A swimming drone needs at least 170 ml of extra buoyancy near its centre, in the space between its hub plate (z = 0) and the case above it (z = 23). Positions are in mm from the centre.
- Round floats, 50 mm in diameter and with their end edges rounded to 4 mm, lie on four arms at 45° from radius 45 outward. Their axes are 12 mm below z = 0, so they rise into the space.
- Hexagonal standoffs, 10 mm across flats, fill the height at (±33.6, ±17.3).
- Screw heads, 5.5 mm wide and up to 3 mm high, stand on the plate at (±5.3, ±21.6), (±21.6, ±5.3), (±17.3, ±33.6), (±31, 0), (±45, 0), (0, ±75) and (0, ±89).
- Keep within 100 mm in x and 180 mm in y.
- The standoffs carry the case; this piece carries nothing.
- Depth to 3 m. Ten a year.

Buoyancy without load calls for closed-cell foam, routed from sheet 23 mm thick so that plate and case trap it. It must be rigid PVC foam of about 80 kg/m³, which bears about 1 MPa. At 3 m the water presses with 29 kPa, and a soft foam could shrink to 151 ml. The sheet is planed to 23 mm at most, since a thicker pad would hold the case off its standoffs.

The outline takes the room between the floats. It is 90 mm wide, with two arms 44 mm wide running out to y = ±80, short of the screw heads at ±89. Across each arm the edge stops at radius 44.5, just before the float. Beside the floats it keeps 22.5 mm from their axis. At plate level a 50 mm float is √(25² - 12²) = 21.9 mm wide to each side, so it clears. The pad's inner corners have a radius of 3.5 mm. A sharp-edged float would foul them, but the 4 mm rounding clears them by 0.7 mm.

Four 12 mm holes pass the standoffs, which measure 11.5 mm over their corners. Sixteen 7 mm through holes clear the screw heads. The two heads at x = ±45 lie on the pad's edge and get pockets 4 mm deep.

About 8,500 mm² of foam remain. Times 23 mm, that is 195 ml. The foam itself weighs 16 g, which leaves the lift of 179 ml.

The model, in build123d:

```python
"""Float pad."""

import math
from build123d import *

ARM_ANGLES = (45, 135, 225, 315)
LEVELS = (1, -1)
CLAMP_RADII, CLAMP_SCREW = (19, 36), 11.5
CLAMP_H = 9.5
PLATE_T = 2.5
HUB_FACE = CLAMP_H + PLATE_T
COLLAR_START = 45
PAD_X, PAD_Y, PAD_ARM, PAD_NOTCH, PAD_R = 45, 80, 22, 22.5, 3.5
PAD_HEAD_HOLE, PAD_HEAD_DEPTH, PAD_POST_HOLE = 7, 4, 12
LEG_ROOTS = ((26, 0), (70, 90), (26, 180), (70, 270))
LEG_SCREWS = (5, 19)
LOGIC_DEPTH = 24
LOGIC_SEAM = 59
LOGIC_BOTTOM = LOGIC_SEAM - LOGIC_DEPTH
PAD_H = LOGIC_BOTTOM - HUB_FACE
UP = (Align.CENTER, Align.CENTER, Align.MIN)
CUT = Mode.SUBTRACT


def polar(radius, angle, across=0):
    c, s = math.cos(math.radians(angle)), math.sin(math.radians(angle))
    return radius * c - across * s, radius * s + across * c


def four_quarters(corners):
    """An outline that is symmetric about both axes, from its first quarter."""
    half = [*corners, *[(-x, y) for x, y in reversed(corners)]]
    return half + [(-x, -y) for x, y in half]


CLAMP_HOLES = [polar(r, a, s * CLAMP_SCREW) for r in CLAMP_RADII for a in ARM_ANGLES for s in LEVELS]
NUT_HOLES = CLAMP_HOLES[:8]
POWER_FEET = [(x, y) for x, y in CLAMP_HOLES[8:] if abs(y) > abs(x)]
LOGIC_FEET = [(x, y) for x, y in CLAMP_HOLES[8:] if abs(x) > abs(y)]
LEG_HOLES = [polar(root + x, a) for root, a in LEG_ROOTS for x in LEG_SCREWS]
PAD_HOLES = NUT_HOLES + POWER_FEET + [(x, y) for x, y in LEG_HOLES if abs(x) < PAD_X - 1 and abs(y) < PAD_Y]
PAD_POCKETS = [(x, y) for x, y in LEG_HOLES if abs(x) > PAD_X - 1]

notch = COLLAR_START - 0.5
corner = polar(notch, 45, PAD_NOTCH)
with BuildPart() as pad:
    with BuildSketch() as outline:
        Polygon(*four_quarters([(PAD_X, notch * math.sqrt(2) - PAD_X), corner, (PAD_ARM, corner[1] + PAD_ARM - corner[0]), (PAD_ARM, PAD_Y)]), align=None)
        fillet(outline.vertices(), PAD_R)
    extrude(amount=PAD_H)
    with Locations(*PAD_HOLES):
        Hole(PAD_HEAD_HOLE / 2)
    with Locations(*PAD_POCKETS):
        Cylinder(PAD_HEAD_HOLE / 2, PAD_HEAD_DEPTH, align=UP, mode=CUT)
    with Locations(*LOGIC_FEET):
        Hole(PAD_POST_HOLE / 2)

result = pad.part
```
